This shell closes the base of a floor-standing ball launcher over its mains supply. 2,000 a year. Datum: column axis at the floor, x forward, z up, mm.

- Steel plate below: top at z 54.8, x -62 to 247, half width 81, widening to 107 beside the bars, to 131 under them and to 113 at x 188 to 231. 3.5 mm screws come up through it at (-54, ±100), (-15, ±100) and (205, ±62).
- Column passes through the roof: x -51.5 to 30, half width 35.
- Power supply 159 x 97 x 30 on the plate at x 150, only 20 high over its front 17 mm, where the terminals are; it loses 16 W.
- Outrigger bars, 31 x 5, slide out along y at x -34.5. M6 knobs at y ±122 clamp them through the shell. Outrigger covers meet it at y ±149.
- Snap-in mains inlet in the rear: cut-out 27.5 x 47.5, panel 2, at y -51, z 83. An insulating boot covers its tabs, as the plate leaves an 11 mm gap along the rear wall.
- Lead clips at (22, ±39) and (58, -39), z 95.
- Feeder stands at z 115; a 4 mm lead rises to it at x -63.
- Drinks may be spilt on top.

The shell surrounds 230 V parts, so it is moulded in flame-retardant ABS with a 2.5 mm wall. The roof at 115 leaves up to 27 mm above the supply for the leads, which hang from three bosses behind it.

Twelve slots, 3 x 22 mm, in each side let out the supply's 16 W. They and the inlet's opening need slides in the mould. Around the inlet the wall is thinned to 2 mm for its snaps.

The low skirt runs out to y ±149 as two round ribs with a saddle between them, and the bars slide beneath. Under each knob an 11.5 mm boss reaches down to the bar, so tightening squeezes bar against plate instead of bending the roof.

The 24 V lead leaves through a rim 10 mm across and 6 mm high, so water on the roof stays outside it. Six bosses take the screws from below. The column's opening has 0.3 mm of clearance all round, because the plate carries the column.

An open gap round the column would let a spilt drink run down to the plate that the mains supply stands on, and so would side slots only 2 mm above the skirt's ledge. The opening's upper edge therefore has a groove 1.5 mm wide and deep. It is filled flush with neutral-cure silicone sealant once the column stands, before the feeder covers it; a rim there would be in the feeder's way. The slots start 7 mm above the ledge, under a drip rib 3 mm proud and 84 mm long on each side, which the slides form too.

The model, in build123d:

```python
"""Base shell."""

import math
from functools import cache
from build123d import *

WALL, THIN = 2.5, 2
DRAFT, FINE = 1, 0.6  # degrees: on walls; on bosses, ribs and bores
PILOT, PILOT_35 = 2.1, 2.6  # at the blind end of the nose bosses' cores; of the holes for 3.5 mm tapping screws
BOSS_35 = 7.5
CASTOR_H = 48
NUT_H = 6.8
DECK = CASTOR_H + NUT_H  # top of the base plate
SKIRT_Z, LEDGE_Z, SHOULDER_Z, BASE_TOP = 46, 63, 110, 115
BASE_REAR = -76
LEG_FRONT = 7
LEG_SEAM = 149
LEG_END = 184
LEG_X = (BASE_REAR + LEG_FRONT) / 2
SKIRT_Y, SHOULDER_Y, CROWN_Y = 84, 72, 62
SHOULDER_NOSE, CROWN_NOSE, NOSE_Z = 165, 172, 48  # centres of the two curves of the nose
PAD_X0, PAD_X1, PAD_Y, PROW_X = 185, 234, 116, 260
HUMP_R, HUMP_Z, HUMP_OFF, SADDLE_Z, HUMP_BLEND = 13.5, 57.5, 19.5, 66, 2
BAR_W = 31
BAR_T = 5
LEG_KNOB_Y = 122
BASE_VENT_X, BASE_VENT_Z, BASE_VENT_PITCH, BASE_VENTS, BASE_VENT_SIZE = 125.5, 81, 6.6, 12, (3, 22)
DRIP_L, DRIP_Z, DRIP_T, DRIP_OUT = 84, 93.5, 1.5, 3  # the ribs over the slots: length, underside, thickness, and how far they stand out
SEAL = 1.5  # width and depth of the sealant's groove round the column
INLET_Y, INLET_Z, INLET_CUT, INLET_PANEL = -51, 83, (27.5, 47.5), 2  # panel cut-out of an IEC C14 inlet with switch
UPSTAND_X = -63
UPSTAND_D = 10
UPSTAND_H = 6
BASE_SCREWS = [(LEG_X + a * HUMP_OFF, b * 100) for a in (-1, 1) for b in (-1, 1)] + [(205, -62), (205, 62)]
NOSE_PILOT_Z = 88  # the two bosses under the nose are cored up to here
LEAD_CLIPS = [(22, -39), (58, -39), (22, 39)]
LEAD_CLIP_Z = 95
LEG_KNOBS = [(LEG_X, -LEG_KNOB_Y), (LEG_X, LEG_KNOB_Y)]
LOWER_REAR = -44.5
LOWER_STEP = 10
LOWER_FRONT = 30
LOWER_Y = 35
LOWER_NOSE_Y = 28
LOWER_RAIL = -51.5
LOWER_RAIL_Y = 8.5
ADD, CUT, KEEP = Mode.ADD, Mode.SUBTRACT, Mode.INTERSECT
UP = (Align.CENTER, Align.CENTER, Align.MIN)


def outline(*corners):
    """A polygon; a corner (x, y, radius) is rounded."""
    with BuildSketch() as sketch:
        Polygon(*[c[:2] for c in corners], align=None)
        for radius in {c[2] for c in corners if len(c) > 2 and c[2]}:
            fillet([v for v in sketch.vertices() if any(c[2:] == (radius,) and math.dist(c[:2], (v.X, v.Y)) < 1e-6 for c in corners)], radius)
    face = sketch.face()
    return face if face.normal_at().Z > 0 else -face


def symmetric(*half):
    """An outline from its corners on one side of the x axis."""
    return outline(*half, *[(c[0], -c[1], *c[2:]) for c in half[::-1] if c[1]])


def oblong(x0, x1, y0, y1, radius=0):
    return outline((x0, y0, radius), (x1, y0, radius), (x1, y1, radius), (x0, y1, radius))


def inset(profile, by):
    if not by:
        return profile
    face = Face(profile.outer_wire().offset_2d(-by, kind=Kind.INTERSECTION))
    return face if face.normal_at().Z > 0 else -face


def lean(height, draft=DRAFT):
    """How far a drafted wall leans over that height."""
    return height * math.tan(math.radians(draft))


def rise(profile, z0, z1, mode=ADD, draft=DRAFT, plane=Plane.XY):
    """Extrudes a profile from z0 to z1; it narrows toward z1 by the draft."""
    way = (0, 0, abs(z1 - z0))
    solid = Solid.extrude_taper(profile, way, draft) if draft else Solid.extrude(profile, way)
    add(plane.location * Pos(0, 0, z0) * (solid if z1 > z0 else solid.mirror(Plane.XY)), mode=mode)


def posts(places, d, tip, root, mode=ADD, draft=FINE, plane=Plane.XY):
    """Drafted bosses or cored holes, d across at the tip and wider toward the root."""
    length = abs(root - tip)
    with Locations(*[plane.location * Location((x, y, tip), (0 if root > tip else 180, 0, 0)) for x, y in places]):
        Cone(d / 2, d / 2 + lean(length, draft), length, align=UP, mode=mode)


def round_off(part, radius, end=-1):
    """Rounds the rim of the highest (or lowest) face."""
    fillet(part.faces().sort_by(Axis.Z)[end].outer_wire().edges(), radius)


def skirt_outline():
    return symmetric((BASE_REAR, -LEG_SEAM, 4), (LEG_FRONT, -LEG_SEAM, 4), (LEG_FRONT, -SKIRT_Y, 12), (PAD_X0, -SKIRT_Y, 4), (PAD_X0, -PAD_Y, 10), (PAD_X1, -PAD_Y, 10), (PROW_X, 0, 400))


def leg_section(x, wall):
    """Across an outrigger: two round ribs with a saddle between them."""
    with BuildSketch() as section:
        add(oblong(x - HUMP_OFF - HUMP_R - 10, x + HUMP_OFF + HUMP_R + 10, SKIRT_Z, LEDGE_Z - wall))
        add(oblong(x - HUMP_OFF, x + HUMP_OFF, SKIRT_Z, SADDLE_Z - wall))
        with Locations((x - HUMP_OFF, HUMP_Z), (x + HUMP_OFF, HUMP_Z)):
            Circle(HUMP_R - wall)
        if not wall:
            fillet([v for v in section.vertices() if v.Y > HUMP_Z and abs(v.X - x) < HUMP_OFF + HUMP_R], HUMP_BLEND)
    return section.face()


def leg_form(plan, x, wall):
    with BuildPart() as leg:
        rise(inset(plan, wall), SKIRT_Z, HUMP_Z + HUMP_R + 1)
        rise(leg_section(x, wall), -LEG_END - 1, LEG_END + 1, KEEP, 0, Plane.XZ)
    return leg.part


def humps(wall):
    """The outriggers' ribs, where they run on into the base."""
    with BuildPart() as ribs:
        add(leg_form(skirt_outline(), LEG_X, wall))
        rise(oblong(LEG_X - HUMP_OFF - HUMP_R - HUMP_BLEND, LEG_X + HUMP_OFF + HUMP_R + HUMP_BLEND, -LEG_END, LEG_END), HUMP_Z + 1, BASE_TOP, KEEP, 0)
    return ribs.part


def base_hood(half_width, top, nose, wall):
    """One step of the base's body, curved down at the front."""
    with BuildSketch() as side:
        with Locations((nose, NOSE_Z)):
            Circle(top - NOSE_Z - wall)
        add(oblong(BASE_REAR - 5, nose, NOSE_Z, top - wall))
        add(oblong(BASE_REAR - 5, PROW_X, LEDGE_Z - 5, BASE_TOP + 1), mode=KEEP)
    with BuildPart() as hood:
        rise(oblong(BASE_REAR + wall, PROW_X, wall - half_width, half_width - wall, 5 - wall), SKIRT_Z, top + 1)
        rise(side.face(), -PAD_Y, PAD_Y, KEEP, 0, Plane.XZ)
        if not wall:
            fillet([e for e in hood.edges() if e.bounding_box().max.Z > top - 0.01 and e.bounding_box().size.X > 20], 3)
    return hood.part


@cache
def base_form(wall):
    with BuildPart() as form:
        rise(inset(skirt_outline(), wall), SKIRT_Z, LEDGE_Z - wall)
        if not wall:
            round_off(form, 2)
        add(humps(wall))
        add(base_hood(SHOULDER_Y, SHOULDER_Z, SHOULDER_NOSE, wall))
        add(base_hood(CROWN_Y, BASE_TOP, CROWN_NOSE, wall))
    return form.part


@cache
def base_room():
    with BuildPart() as room:
        add(base_form(WALL))
        rise(oblong(LEG_X - BAR_W / 2 - 0.5, LEG_X + BAR_W / 2 + 0.5, -LEG_SEAM - 2, LEG_SEAM + 2), SKIRT_Z, DECK + BAR_T + 0.3)  # the bars slide out here
        posts(BASE_SCREWS, BOSS_35, DECK, SHOULDER_Z, CUT)
        posts(BASE_SCREWS, PILOT_35, HUMP_Z + HUMP_R - WALL, DECK)
        posts(BASE_SCREWS[4:], PILOT, NOSE_PILOT_Z, HUMP_Z + HUMP_R - WALL)
        posts(LEAD_CLIPS, BOSS_35, LEAD_CLIP_Z, BASE_TOP, CUT)
        posts(LEAD_CLIPS, PILOT_35, BASE_TOP - WALL - 1, LEAD_CLIP_Z)
        posts(LEG_KNOBS, 11.5, DECK + BAR_T, SADDLE_Z, CUT)  # the knob squeezes the bar under this boss
    return room.part


INLET = Location(Plane((BASE_REAR + lean(INLET_Z - SKIRT_Z) + WALL - INLET_PANEL, INLET_Y, INLET_Z), (0, -1, 0), (-1, 0, lean(1))))


def lower_outline():
    return symmetric((LOWER_RAIL, -LOWER_RAIL_Y, 2.5), (LOWER_REAR, -LOWER_RAIL_Y, 1), (LOWER_REAR, -LOWER_Y, 3), (LOWER_STEP, -LOWER_Y, 2.5), (LOWER_STEP, -LOWER_NOSE_Y, 0.5), (LOWER_FRONT, -LOWER_NOSE_Y, 12))


def seal_outline():
    """The column's outline, widened by its clearance and the sealant's groove."""
    by = 0.3 + SEAL
    return symmetric((LOWER_RAIL - by, -LOWER_RAIL_Y - by, 2.5 + by), (LOWER_REAR - by, -LOWER_RAIL_Y - by), (LOWER_REAR - by, -LOWER_Y - by, 3 + by),
                     (LOWER_STEP + by, -LOWER_Y - by, 2.5 + by), (LOWER_STEP + by, -LOWER_NOSE_Y - by), (LOWER_FRONT + by, -LOWER_NOSE_Y - by, 12 + by))


with BuildPart() as shell:
    add(base_form(0))
    add(base_room(), mode=CUT)
    rise(inset(lower_outline(), -0.3), BASE_TOP - WALL - 1, BASE_TOP + 1, CUT, 0)
    rise(seal_outline(), BASE_TOP - SEAL, BASE_TOP + 1, CUT, 0)  # filled flush with silicone sealant once the column stands
    for side in (-1, 1):  # drip ribs: what runs down the sides falls clear of the slots
        rise(oblong(BASE_VENT_X - DRIP_L / 2, BASE_VENT_X + DRIP_L / 2, DRIP_Z, DRIP_Z + DRIP_T), side * (SHOULDER_Y - THIN), side * (SHOULDER_Y - lean(DRIP_Z - SKIRT_Z) + DRIP_OUT), draft=FINE, plane=Plane.XZ)
    posts([(UPSTAND_X, 0)], UPSTAND_D, BASE_TOP + UPSTAND_H, BASE_TOP)  # spilt water stays outside this rim
    posts([(UPSTAND_X, 0)], UPSTAND_D - 2 * THIN, BASE_TOP - WALL - 1, BASE_TOP + UPSTAND_H, CUT)
    posts(LEG_KNOBS, 6.5, DECK + BAR_T, SADDLE_Z, CUT)
    with BuildSketch(Plane.XZ):
        with Locations((BASE_VENT_X, BASE_VENT_Z)):
            with GridLocations(BASE_VENT_PITCH, 0, BASE_VENTS, 1):
                Rectangle(*BASE_VENT_SIZE)
    extrude(amount=SHOULDER_Y + 1, both=True, mode=CUT)
    with Locations((BASE_REAR, INLET_Y, INLET_Z)):
        Box(4 * WALL, *INLET_CUT, mode=CUT)
    rise(oblong(-16, 16, -26.2, 26.2, 2), 2, 0, CUT, 3, Plane(INLET))  # thins the wall for the inlet's snaps

result = shell.part
```
